This bar is the backbone of a ball-screw slide on a flat table: it carries a 12 mm wide guide rail whose underside lies 19 mm above the table, held by 15 M3 screws at 25 mm pitch, the first 64.5 mm from the motor end. End plates stand 427 mm apart against its ends, each with M4 screws 10 mm either side of centre and 10 mm up, and 3 mm pins 16.5 mm either side and 16.5 mm up; a bearing block sits 20 mm above the table on two more such pins, 39 mm from the motor end, and passes on 560 N of thrust. Table bolts from below, the block and later fittings on top and sides all use M4 fixings pulling 2.5 kN that must be free to shift lengthwise, and 600 bars are needed a year.

Fixings that shift lengthwise call for slots, and a constant section with slots calls for extrusion: 600 bars are 256 m a year, enough for a die. 6063-T6 extrudes well and anodises cleanly.

The section is 40 x 20 mm with six slots: two above, two below, one in each side. Their mouths are 4.5 mm wide. A nut 7 x 11.5 mm presses the lips with 2,500 / (2.5 x 11.5) = 87 MPa, about half the proof stress.

Two 3.3 mm bores run the whole length, so the ends only need tapping for M4, 12 mm deep. A central void saves metal. The rail's M3 holes break into it and keep 6 mm of thread.

The rail seat is milled 12.05 mm wide and 1 mm deep, because an extruded face isn't straight enough to guide a rail. The pins sit in the solid upper corners, where, behind its chamfer, each hole keeps 1.35 mm of metal to the nearest slot.

CAD program (FreeCAD, mm):

```python
"""Base profile. y = 0 lies 8 mm before the bar's motor end, on the outer face of the end plate there; z = 0 is the table."""

import FreeCAD as App
import Part
from FreeCAD import Vector

X_STROKE, Y_STROKE, Z_STROKE = 300, 400, 100
OVER_STROKE = 143  # a module's length beyond its stroke
PLATE_T = 8
M3 = 3
M4 = 4
CORE = {M3: 2.5, M4: 3.3}  # tap drills
DOWEL_D = 3
DOWEL_DEPTH, DOWEL_PILOT, PILOT_DEPTH, DOWEL_LEAD = 4.5, 2.8, 5, 0.3
PROFILE_W, PROFILE_H, PROFILE_R = 40, 20, 1
SLOT_X = 10
SLOT_MOUTH, SLOT_LIP, SLOT_W, SLOT_FLOOR, SLOT_RELIEF = 4.5, 2, 7.3, 5.4, 6.6
VOID_W, VOID_H, VOID_Z, VOID_R = 8, 10, 8, 2
PORT_DEPTH = 12
PORTS = [(x, PROFILE_H / 2) for x in (-SLOT_X, SLOT_X)]
DOWEL_EDGE = 3.5
END_DOWELS = [(s * (PROFILE_W / 2 - DOWEL_EDGE), PROFILE_H - DOWEL_EDGE) for s in (-1, 1)]
RAIL_PITCH = 25
RAIL_SEAT_W, RAIL_SEAT_DEPTH = 12.05, 1  # milled parallel to the profile's side
RAIL_Z = PROFILE_H - RAIL_SEAT_DEPTH
RAIL_OVER = 75  # a rail's length beyond the stroke, at most
RAIL_START = {X_STROKE: 60, Y_STROKE: 60, Z_STROKE: 57}
BLOCK_Y = 43
BLOCK_DOWELS = [(x, BLOCK_Y + PLATE_T / 2) for x, _ in END_DOWELS]  # they take the screw's thrust
X_AXIS, Z_AXIS = Vector(1, 0, 0), Vector(0, 0, 1)


def across(y):
    """The plane across a module at y: its x is the module's x, its y the height; it faces the motor."""
    return App.Placement(Vector(0, y, 0), App.Rotation(X_AXIS, 90))


def beyond(y):
    """The same plane seen from the far end, with its x reversed."""
    return App.Placement(Vector(0, y, 0), App.Rotation(Z_AXIS, 180) * App.Rotation(X_AXIS, 90))


def on(plane, points):
    return [plane * App.Placement(Vector(x, y, 0), App.Rotation()) for x, y in points]


def hanging_cylinder(r, depth):
    return Part.makeCylinder(r, depth, Vector(0, 0, -depth))


def dowel_hole(d):
    hole = hanging_cylinder(d / 2, DOWEL_DEPTH)
    pilot = hanging_cylinder(DOWEL_PILOT / 2, PILOT_DEPTH)
    lead = Part.makeCone(d / 2, d / 2 + DOWEL_LEAD, DOWEL_LEAD, Vector(0, 0, -DOWEL_LEAD))
    return hole.fuse(pilot).fuse(lead).removeSplitter()


def rail_holes(stroke):
    return [RAIL_START[stroke] + RAIL_PITCH * (k + 0.5) for k in range((stroke + RAIL_OVER) // RAIL_PITCH)]


def far_face(stroke):
    return stroke + OVER_STROKE - PLATE_T


def rounded_rectangle(w, h, r, y=0):
    """A face in XY, centred on x = 0, with its lower side at y."""
    x = w / 2 - r
    low, high = y + r, y + h - r
    corners = [(x, high, 0), (-x, high, 90), (-x, low, 180), (x, low, 270)]
    arcs = [Part.makeCircle(r, Vector(cx, cy, 0), Z_AXIS, a, a + 90) for cx, cy, a in corners]
    edges = []
    for arc, following in zip(arcs, arcs[1:] + arcs[:1]):
        edges += [arc, Part.makeLine(arc.Vertexes[-1].Point, following.Vertexes[0].Point)]
    return Part.Face(Part.Wire(edges))


def profile_section():
    mouths = [(x, z, turn) for x in (-SLOT_X, SLOT_X) for z, turn in ((0, 0), (PROFILE_H, 180))]
    mouths += [(s * PROFILE_W / 2, PROFILE_H / 2, s * 90) for s in (-1, 1)]
    slot = [
        # starts outside the profile, which leaves the mouth's edges sharp
        rounded_rectangle(SLOT_MOUTH, SLOT_RELIEF + SLOT_LIP, 0.5, -SLOT_LIP),
        rounded_rectangle(SLOT_W, SLOT_FLOOR - SLOT_LIP, 0.2, SLOT_LIP),
    ]
    section = rounded_rectangle(PROFILE_W, PROFILE_H, PROFILE_R)
    for x, z, turn in mouths:
        place = App.Placement(Vector(x, z, 0), App.Rotation(Z_AXIS, turn))
        for face in slot:
            section = section.cut(face.transformed(place.toMatrix()))
    for x, z in PORTS:
        section = section.cut(Part.Face(Part.Wire(Part.makeCircle(CORE[M4] / 2, Vector(x, z, 0)))))
    section = section.cut(rounded_rectangle(VOID_W, VOID_H, VOID_R, VOID_Z - VOID_H / 2))
    return section.Faces[0]


def dowel_mouths(stroke):
    """For the bearing block, the motor plate and the end plate in turn; z points out of the profile."""
    top = App.Placement(Vector(0, 0, PROFILE_H), App.Rotation())
    return [*on(top, BLOCK_DOWELS), *on(across(PLATE_T), END_DOWELS), *on(beyond(far_face(stroke)), END_DOWELS)]


stroke = X_STROKE
driven = True

section = profile_section().transformed(across(PLATE_T).toMatrix())
bar = section.extrude(Vector(0, far_face(stroke) - PLATE_T, 0))

port = hanging_cylinder(M4 / 2, PORT_DEPTH)
for place in on(across(PLATE_T), PORTS) + on(across(far_face(stroke) - PORT_DEPTH), PORTS):
    bar = bar.cut(port.transformed(place.toMatrix()))

# seat of the size 12 rail
bar = bar.cut(Part.makeBox(RAIL_SEAT_W, far_face(stroke), RAIL_SEAT_DEPTH, Vector(-RAIL_SEAT_W / 2, 0, RAIL_Z)))

for y in rail_holes(stroke):  # tapped through into the void
    bar = bar.cut(Part.makeCylinder(M3 / 2, PROFILE_H - VOID_Z, Vector(0, y, VOID_Z)))

if driven:
    dowel = dowel_hole(DOWEL_D)
    for place in dowel_mouths(stroke):
        bar = bar.cut(dowel.transformed(place.toMatrix()))

result = bar.removeSplitter()
Part.show(result)
```
